- Where a motor's three leads enter its controller, this part closes the gap between the motor's lead boss and the controller's cover.
- Datum: the top of the flat gasket that it stands on; heights upward, widths about the boss's centre.
- Boss: a rectangle 26 mm wide, from 8.2 to 17.2 mm high. It reaches 6 mm into the cover.
- Cover: lowered from above after the motor is in. Its notch is 36.9 mm wide at the foot and 32.8 mm at its top, 20.6 mm up.
- Rain, rinsing and fertiliser dust outside; a warm circuit board inside.
- No movement once closed, but dealers open it for repairs.
- Four to an aircraft, 12,000 a year.

Every edge of this seal runs straight through its thickness, so it can be cut from 4 mm EPDM sheet on a steel-rule die. EPDM suits water, weather and fertiliser.

It is made too big for the notch and too small for the boss. The outside is a trapezoid 21.2 mm high, 38.2 mm wide at the foot and 34 mm at the top, so the notch squeezes it by 0.6 mm at the top and nearly 0.7 mm on each flank. The window is 25.4 × 8.4 mm and stretches over the boss.

The flanks lean because the cover comes straight down. With upright sides the notch would scrape the rubber all the way and could roll it out; with the taper it only bites at the end. At least 4 mm of rubber surrounds the window. The 4 mm thickness leaves 2 mm of boss showing inside, so the collar can't slip off its end unseen.

CAD program (build123d, mm):

```python
"""Lead collar."""

from build123d import *

MOUNT_TOP = 36
CRADLE_TOP = 27
ESC_GASKET_SEATED = 0.8


def outline(points, radius=0):
    """A polygon with rounded corners."""
    turn = sum(a[0] * b[1] - a[1] * b[0] for a, b in zip(points, points[1:] + points[:1]))
    with BuildSketch() as shape:
        Polygon(*(points if turn > 0 else points[::-1]), align=None)
        if radius:
            fillet(shape.vertices(), radius)
    return shape.sketch


def mirrored(points):
    """A half outline with its mirror image across the second axis."""
    return points + [(-u, v) for u, v in points[::-1] if u]


LEAD_BOSS_W = 26
LEAD_BOSS_TOP = 45
LEAD_COLLAR, LEAD_COLLAR_T, LEAD_SQUEEZE = 4, 4, 0.6


def lead_collar_outline(squeeze, foot):
    """Seen along the arm, with heights from the cover's rim."""
    half, top = LEAD_BOSS_W / 2 + LEAD_COLLAR - squeeze, LEAD_BOSS_TOP + LEAD_COLLAR - squeeze - CRADLE_TOP - ESC_GASKET_SEATED
    return outline(mirrored([(half + (top - foot) / 10, foot), (half, top)]))


with BuildPart() as collar:
    with BuildSketch():
        add(lead_collar_outline(0, 0))
        with Locations((0, (MOUNT_TOP + LEAD_BOSS_TOP) / 2 - CRADLE_TOP - ESC_GASKET_SEATED)):
            Rectangle(LEAD_BOSS_W - LEAD_SQUEEZE, LEAD_BOSS_TOP - MOUNT_TOP - LEAD_SQUEEZE, mode=Mode.SUBTRACT)
    extrude(amount=LEAD_COLLAR_T)

result = collar.part
```
